Design the housing of a wrist joint unit, three per robot, 450 a year. It keeps these on one axis; z runs back from the joint's seam:

- Clamp ring, 77.4 across, z 3.5 to 6.5, four M2.5 x 8 on a 71.5 circle; it squeezes the output bearing's outer race.
- Output bearing 65 outside, 10 wide, from z 6.5.
- Circular spline 60 x 6.5, rear face at z 46.9, twelve M3 x 12 on a 54 circle from the front.
- Shaft seal 23 outside, 3 wide, behind the spline.
- Shaft bearing 26 outside, 5 wide, from z 50.5.
- Stator 50 x 14 from z 60.5, windings 4 beyond each end.
- Rear cover with 50 pilot, at z 82.5, four M2.5 on a 55.5 circle.

The arm link has a 65 bore and a face at z 24, eight M3 on the 71.5 circle, screwed from the seam side. Its outside is 80. Peak torque is 54 N m; grease inside.

This part is a row of stepped bores, so it is turned from thick 6061 tube and then drilled. The front bores, for output bearing, spline and seal, are cut from the seam side. The shaft bearing and stator bores are cut from the rear, running true to the finished pilot.

The output bearing's seat is 9.8 deep for a 10 wide race. The race stands 0.2 proud, so the clamp ring squeezes it and not the housing.

A solid web behind the spline takes the twelve M3 threads. Peak torque pushes across each screw with 54 / 0.027 / 12 = 167 N. Friction bears that, and at 0.15 it needs a pull of 167 / 0.15 = 1110 N in each thread; an M3 tightened to 1.2 N m gives about 1.2 / (0.2 x 0.003) = 2000 N. The seal and shaft bearing sit in the same web.

Outside, an 80 flange runs flush with the link and is 24 long. A thin skirt at its front hides the clamp ring. The 65 pilot leaves 2.5 mm of wall round the spline. Behind it the body drops to 61, which eases it into the link and leaves 5.5 round the stator. The stator is bonded with 0.06 of play.

The model, in CadQuery:

```python
"""Small cartridge body."""

import math
import cadquery as cq

CLEAR = {2: 2.4, 2.5: 2.9, 3: 3.4, 4: 4.5, 5: 5.5, 6: 6.6, 8: 9, 10: 11, 12: 13.5}  # clearance holes
PITCH = {2: 0.4, 2.5: 0.45, 3: 0.5, 4: 0.7, 5: 0.8, 6: 1, 8: 1.25, 10: 1.5, 12: 1.75}
LEAD = 0.5  # lead-in chamfers
SLIP = 0.04  # play of a pilot, off the shaft
BOND = 0.06  # play of a bonded seat
BREAK = 0.3  # on cut edges that a hand meets
JOINT_GAP = 0.5

od, skirt, flange, pilot, tail = 80, 77.6, 24, 65, 61
bolt, bolt_circle = 3, 71.5
clamp = 3
roller, disc = (40, 65, 10), 2.5
spline, spline_circle, spline_screw, spline_length, cup = (60, 6.5), 54, 3, 12, 21.4
ring_screw = (2.5, 8)
shaft_seal, ball = (17, 23, 3), (17, 26, 5)
stator, winding = (50, 35, 14), 4
small_screw, cover_circle = 2.5, 55.5

BOLTS, SPLINE_SCREWS = 8, 12  # round the flange and the spigot; round the circular spline
BOLT_START = 0
SPLINE_START = 15
PINCH = 0.2  # both races of the output bearing stand this far proud of their seats, so that ring and disc still squeeze one that is 0.1 narrow
BEARING_PLAY = 0.03  # a bearing's bonded or sliding seat
SEAT_THREAD = 2.7  # depth of the threads for the rear cover's screws, in diameters

z_clamp = JOINT_GAP + bolt
z_roller = z_clamp + clamp
z_disc = z_roller + roller[2]
z_cup = z_disc + disc
z_spline = z_cup + cup
z_web = z_spline + spline[1]
z_ball = round(2 * (z_web + shaft_seal[2] + 0.6)) / 2
z_room = z_ball + ball[2]
z_stack = z_room + 1 + winding
z_cover = z_stack + stator[2] + winding + 1
z_tail = z_cover + 3


def polar(radius, count, start=0):
    """Places on a bolt circle."""
    return [(radius * math.cos(a), radius * math.sin(a)) for a in (math.radians(start + k * 360 / count) for k in range(count))]


def tan(degrees):
    return math.tan(math.radians(degrees))


def revolved(*points):
    """A solid turned about Z, through (radius, z); a third number chamfers that corner."""
    outline = []
    for before, here, after in zip(points[-1:] + points[:-1], points, points[1:] + points[:1]):
        corner = cq.Vector(*here[:2])
        if len(here) == 2:
            outline.append(corner)
        else:
            outline += [corner + (cq.Vector(*other[:2]) - corner).normalized() * here[2] for other in (before, after)]
    return cq.Workplane("XZ").polyline([(p.x, p.y) for p in outline]).close().revolve(360, (0, 0, 0), (0, 1, 0))


def blind_depth(d, thread):
    """How deep the tap drill's full diameter goes."""
    return thread + 3 * PITCH[d]


def tapped(d, thread):
    """A tapped hole that runs down from z = 0."""
    core, deep = (d - PITCH[d]) / 2, blind_depth(d, thread)
    return revolved((0, 0), (d / 2, 0), (d / 2, -thread), (core, -thread), (core, -deep), (0, -deep - core * tan(20)))


def upright(hole, places, z, down=False):
    """Copies of a hole at height z; down turns them over."""
    if down:
        hole = hole.rotate((0, 0, 0), (1, 0, 0), 180)
    return (
        cq.Workplane("XY", origin=(0, 0, z))
        .pushPoints(places)
        .eachpoint(lambda loc: hole.val().moved(loc), useLocalCoordinates=True)
    )


def thread_for(d, length, grip):
    """How deep a screw's hole is tapped."""
    return round(length - grip + 2 * PITCH[d], 1)


spline_screws = polar(spline_circle / 2, SPLINE_SCREWS, SPLINE_START)
ring_screws = polar(bolt_circle / 2, 4, BOLT_START + 180 / BOLTS)

stator_seat, ball_seat = stator[0] / 2 + BOND / 2, (ball[1] + BEARING_PLAY) / 2
body = revolved(
    (skirt / 2, 0), (od / 2, 0, BREAK), (od / 2, flange, BREAK), (pilot / 2 - SLIP / 2, flange), (pilot / 2 - SLIP / 2, z_web + 4),
    (tail / 2, z_room + 2), (tail / 2, z_tail, LEAD), (stator_seat, z_tail, LEAD), (stator_seat, z_stack), (stator_seat - 1.2, z_stack),
    (stator_seat - 1.2, z_room), (ball_seat, z_room, LEAD), (ball_seat, z_ball), (shaft_seal[1] / 2, z_ball),
    (shaft_seal[1] / 2, z_web, 0.3), (spline[0] / 2, z_web), (spline[0] / 2, z_disc, LEAD), (roller[1] / 2, z_disc),
    (roller[1] / 2, z_roller + PINCH, LEAD), (skirt / 2, z_roller + PINCH))

bolt_holes = (
    cq.Workplane("XY")
    .pushPoints(polar(bolt_circle / 2, BOLTS, BOLT_START))
    .circle(CLEAR[bolt] / 2)
    .extrude(flange)
)

result = (
    body
    .cut(bolt_holes)
    .cut(upright(tapped(ring_screw[0], thread_for(*ring_screw, clamp + PINCH)), ring_screws, z_roller + PINCH, down=True))
    .cut(upright(tapped(spline_screw, spline_length - spline[1] + 1), spline_screws, z_web, down=True))
    .cut(upright(tapped(small_screw, SEAT_THREAD * small_screw), polar(cover_circle / 2, 4), z_tail))
)
```
